- Closes the drive end of a flameproof servo motor, holds its front bearing and bolts it to the machine. Distances run rearward from the mounting face.
- Machine: 144 mm square, pilot 110 j6 x 3.5, four 11 mm holes on a 165 circle, M10 washers behind.
- Housing: face at 17, bore 122, opened at its mouth by 0.6 mm a side over 2.2 mm as a lead-in for the O-ring. Eight M6 screws, 10 mm engaged, at (±61.5, ±39) and (±39, ±61.5); 4 mm dowel at (48, -48).
- Bearing 62 x 16, front at 18.5, sliding on a 2.5 mm wave spring behind it.
- Bearing cap 90 across, seated at 13; four M4 on a 76 circle at 45°, 8 mm engaged.
- Shaft 36 mm from 34.5 to 65; flame path at least 25 mm.
- Windings from 47, rotor from 62, beyond radius 36.
- M5 earth clamp on the top edge.
- 10 bar inside, 690 N on the bearing, 80 K of warming, IP65.
- 1,500 a year.

Bearing, pilot and flame bore must share one axis, so one piece carries all three and they are turned in one clamping. Gravity die casting in A356, aged to T6, gives the hub and pockets without milling.

The spigot into the housing is plain for 15.5 mm with 0.08 mm play, then has an O-ring groove. The lead-in at the housing's mouth takes 2.2 mm of that, which leaves 13.3 mm of flame path. The shaft bore has 26 mm at 0.25 mm play, on a slim hub that reaches inside the windings.

The web behind the cap is 10 mm thick, but the M4 core holes go 10.3 mm deep. Four 12 mm ribs back them up, so they stay blind, and tie the hub to the spigot.

Over 80 K the seat outgrows the steel bearing by 62 x (21.5 - 12)e-6 x 80 = 0.047 mm. An O-ring in a groove at the middle of the seat keeps the outer ring centred and stops it creeping. The bolt seats are spot-faced 20.5 mm, 1 mm deep, so that the M10 washers lie flat.

The part in CadQuery (millimetres):

```python
"""Front flange.

The mounting face is z = 0 and +z points forward along the shaft, so the brief's rearward distances are negative z here; +y is up.
"""

from math import cos, hypot, radians, sin, tan
import cadquery as cq

DRAFT = 2                      # gravity die castings
EDGE, LEAD_IN, BLEND_R = 0.5, 1, 2           # chamfers, and the radius in cast corners
SPIGOT_L, FLAME_PLAY = 20, 0.08              # fixed flame paths to IEC 60079-1, group IIB
FLAME_L = 15.5
GROOVE_W = 2.7
GROOVE_DEPTH = 1.5
RAMP, RAMP_ANGLE, CAP_RAMP_ANGLE = 0.6, 15, 20             # lead-in for the bearing cap's O-ring, to ISO 3601-2, at the last angle; the first is the housing's
PITCH = {3: 0.5, 4: 0.7, 5: 0.8, 6: 1, 8: 1.25, 20: 1.5}
FLANGE_W, FLANGE_T, FLANGE_CORNER_D = 144, 14, 192
PILOT_D, PILOT_H = 110, 3.5
BOLT_CIRCLE, BOLT_HOLE = 165, 11
BOLT_SPOT_D, BOLT_SPOT_DEPTH = 20.5, 1       # seats for ISO 7089 M10 washers
RECESS_D, RECESS_DEPTH = 100, 13
LAND_T = 3                     # raised seat for the housing
FRONT_BEARING = (30, 62, 16)   # 6206, which slides in an H7 seat
FRONT_BEARING_X = -18.5
CREEP_GROOVE_D = 64.6
CREEP_GROOVE_W = 2.1
SHAFT_FLAME_D, SHAFT_FLAME_PLAY, SHAFT_FLAME_L = 36, 0.25, 26
FRONT_HUB_D, FRONT_HUB_X, FLAME_HUB_D = 74, -43, 47
FRONT_POCKET_D, FRONT_POCKET_X, RIB_W = 112, -23, 12
EARTH_Y, EARTH_SEAT_D, EARTH_SCREW_L = -48, 15, 16
HOUSING_W = 137
FLAT_W = 92
NOTCH_W = 112
CORNER_R = 2
HOUSING_X = -FLANGE_T - LAND_T
FRONT_BORE = 122
TIE_A, TIE_B, TIE_DEPTH = 61.5, 39, 10
TIES = [(sx * a, sy * b) for a, b in ((TIE_A, TIE_B), (TIE_B, TIE_A)) for sy in (-1, 1) for sx in (-1, 1)]
DOWEL_D, DOWEL_AT, DOWEL_GRIP = 4, (48, -48), 7
SADDLE_H = 8
CAP_T = 6
CAP_CIRCLE = 76
CAP_SCREW_L = 14
WAVE_H = 2.5


def polar(r, angle):
    return r * cos(radians(angle)), r * sin(radians(angle))


def circle_of(d, count, start=0):
    return [polar(d / 2, start + 360 * k / count) for k in range(count)]


def lean(height, draft=DRAFT):
    return height * tan(radians(draft))


def chamfered(points):
    """Corners (r, z); a third number chamfers that corner."""
    out = []
    for k, (r, z, *size) in enumerate(points):
        if not size:
            out.append((r, z))
            continue
        for other in (points[k - 1], points[(k + 1) % len(points)]):
            way = cq.Vector(other[0] - r, other[1] - z).normalized() * size[0]
            out.append((r + way.x, z + way.y))
    return out


def half_section(points, rounds, radius):
    """The section of a round piece, to be revolved about z; rounds lists the corners that are filleted."""
    corners = chamfered(points)
    return (
        cq.Sketch()
        .polygon([*corners, corners[0]])
        .vertices()
        .filter(lambda v: any(hypot(v.Center().x - r, v.Center().y - z) < 0.01 for r, z in rounds))
        .fillet(radius)
        .reset()
    )


def spigot(bore, root, way):
    """The outside of a flame-path spigot from its root to its tip, with the O-ring's groove beyond the plain length."""
    r = (bore - FLAME_PLAY) / 2
    near, far = root + way * FLAME_L, root + way * (FLAME_L + GROOVE_W)
    return [(r, root), (r, near), (r - GROOVE_DEPTH, near), (r - GROOVE_DEPTH, far), (r, far), (r, root + way * SPIGOT_L, LEAD_IN)]


def ramp(d, mouth, way, angle=RAMP_ANGLE):
    """The mouth of a bore that an O-ring enters."""
    return [(d / 2 + RAMP, mouth), (d / 2, mouth + way * RAMP / lean(1, angle))]


def housing_corners():
    half, flat, notch = HOUSING_W / 2, FLAT_W / 2, NOTCH_W / 2
    quarter = [(half, flat), (notch, flat), (flat, notch), (flat, half)]
    return [p for c, s in ((1, 0), (0, 1), (-1, 0), (0, -1)) for p in [(c * x - s * y, s * x + c * y) for x, y in quarter]]


def housing_outline():
    """A square with its corners notched for the mounting bolts."""
    corners = housing_corners()
    return cq.Sketch().polygon([*corners, corners[0]]).vertices().fillet(CORNER_R).reset()


def tapped(d, engaged):
    """The depth to which a blind hole is tapped for a screw that goes in so far."""
    return engaged + 1.5 * PITCH[d] + 0.1


def drilled(d, engaged):
    return tapped(d, engaged) + 1.5 * PITCH[d] + 0.1


def tapped_hole(mouths, d, engaged):
    """A blind thread under each point of a workplane, with the flat-bottomed core hole below it."""
    thread = mouths.circle(d / 2).extrude(-tapped(d, engaged))
    core = mouths.circle((d - PITCH[d]) / 2).extrude(-drilled(d, engaged))
    return thread.union(core)


BEARING_FLOOR = FRONT_BEARING_X - FRONT_BEARING[2] - WAVE_H
FLAME_END = BEARING_FLOOR - SHAFT_FLAME_L - 2 * EDGE
FLANGE_FRONT = [(PILOT_D / 2, 0), (PILOT_D / 2, PILOT_H, EDGE), (RECESS_D / 2, PILOT_H, EDGE), (RECESS_D / 2, -RECESS_DEPTH),
                *ramp(FRONT_BEARING[1], -RECESS_DEPTH, -1, CAP_RAMP_ANGLE), (FRONT_BEARING[1] / 2, BEARING_FLOOR),
                ((SHAFT_FLAME_D + SHAFT_FLAME_PLAY) / 2, BEARING_FLOOR, EDGE), ((SHAFT_FLAME_D + SHAFT_FLAME_PLAY) / 2, FLAME_END, EDGE)]
FLANGE_HUB = [(FLAME_HUB_D / 2, FLAME_END), (FLAME_HUB_D / 2 + lean(FRONT_HUB_X - FLAME_END), FRONT_HUB_X), (FRONT_HUB_D / 2, FRONT_HUB_X),
              (FRONT_HUB_D / 2 + lean(FRONT_POCKET_X - FRONT_HUB_X), FRONT_POCKET_X), (FRONT_POCKET_D / 2 - lean(FRONT_POCKET_X - HOUSING_X + SPIGOT_L), FRONT_POCKET_X),
              (FRONT_POCKET_D / 2, HOUSING_X - SPIGOT_L)]
FLANGE_SPIGOT = spigot(FRONT_BORE, HOUSING_X, -1)
CAP_SCREWS = circle_of(CAP_CIRCLE, 4, 45)
CREEP_X = FRONT_BEARING_X - FRONT_BEARING[2] / 2
BOLTS = circle_of(BOLT_CIRCLE, 4, 45)


def flange_outline():
    return (
        cq.Sketch()
        .rect(FLANGE_W, FLANGE_W)
        .circle(FLANGE_CORNER_D / 2, mode="i")
        .vertices()
        .fillet(CORNER_R)
        .reset()
    )


def flange_ribs():
    """Four ribs tie the hub to the spigot and take the cap's screws"""
    top = HOUSING_X - SPIGOT_L + 3
    return (
        cq.Workplane("XY")
        .polarArray((FRONT_BEARING[1] + FRONT_POCKET_D + 6) / 4, 45, 360, 4)
        .rect((FRONT_POCKET_D - FRONT_BEARING[1]) / 2 - 2, RIB_W)
        .extrude(FRONT_POCKET_X + 1 - top, taper=DRAFT)
        .rotate((0, 0, 0), (1, 0, 0), 180)
        .translate((0, 0, FRONT_POCKET_X + 1))
    )


def flange_skin():
    """Modelled with its rear side up, then turned over."""
    plate = (
        cq.Workplane("XY")
        .placeSketch(flange_outline())
        .extrude(FLANGE_T, taper=DRAFT)
        .faces(">Z")
        .edges()
        .fillet(1)
    )
    land = (
        cq.Workplane("XY", origin=(0, 0, FLANGE_T))
        .placeSketch(housing_outline())
        .extrude(LAND_T, taper=DRAFT)
    )

    def at_land_foot(edge):
        c = edge.Center()
        return abs(c.z - FLANGE_T) < 0.01 and max(abs(c.x), abs(c.y)) < HOUSING_W / 2 + 0.1 and hypot(c.x, c.y) < BOLT_CIRCLE / 2 + 1

    return (
        plate.union(land)
        .edges()
        .filter(at_land_foot)
        .fillet(BLEND_R - 0.5)
        .rotate((0, 0, 0), (1, 0, 0), 180)
    )


section = half_section([*FLANGE_FRONT, *FLANGE_HUB, *FLANGE_SPIGOT[::-1], (FLANGE_SPIGOT[0][0], 0)], FLANGE_HUB[1:5], 2.5)
flange = (
    flange_skin()
    .cut(cq.Workplane("XY").circle(PILOT_D / 2).extrude(2 * FLANGE_T, both=True))
    .union(cq.Workplane("XZ").placeSketch(section).revolve(360, (0, 0, 0), (0, 1, 0)))
    .union(flange_ribs())
)

# mounting bolts
flange = flange.cut(cq.Workplane("XY").pushPoints(BOLTS).circle(BOLT_HOLE / 2).extrude(2 * FLANGE_T, both=True))
flange = flange.cut(
    cq.Workplane("XY", origin=(0, 0, BOLT_SPOT_DEPTH - FLANGE_T)).pushPoints(BOLTS).circle(BOLT_SPOT_D / 2).extrude(-FLANGE_T)
)

# creep groove in the bearing seat
flange = flange.cut(cq.Workplane("XY", origin=(0, 0, CREEP_X)).circle(CREEP_GROOVE_D / 2).extrude(CREEP_GROOVE_W / 2, both=True))

# bearing cap screws, housing ties and dowel
flange = flange.cut(tapped_hole(cq.Workplane("XY", origin=(0, 0, -RECESS_DEPTH)).pushPoints(CAP_SCREWS), 4, CAP_SCREW_L - CAP_T))
flange = flange.cut(tapped_hole(cq.Workplane("YX", origin=(0, 0, HOUSING_X)).pushPoints(TIES), 6, TIE_DEPTH))
flange = flange.cut(cq.Workplane("XY", origin=(*DOWEL_AT, HOUSING_X)).circle(DOWEL_D / 2).extrude(DOWEL_GRIP + 1))

earth = cq.Workplane("ZX", origin=(EARTH_Y, FLANGE_W / 2 - EDGE, -FLANGE_T / 2))
flange = flange.cut(earth.circle(EARTH_SEAT_D / 2).extrude(1))      # bare seat for the earth clamp
flange = flange.cut(tapped_hole(earth, 5, EARTH_SCREW_L - SADDLE_H))

result = flange
```
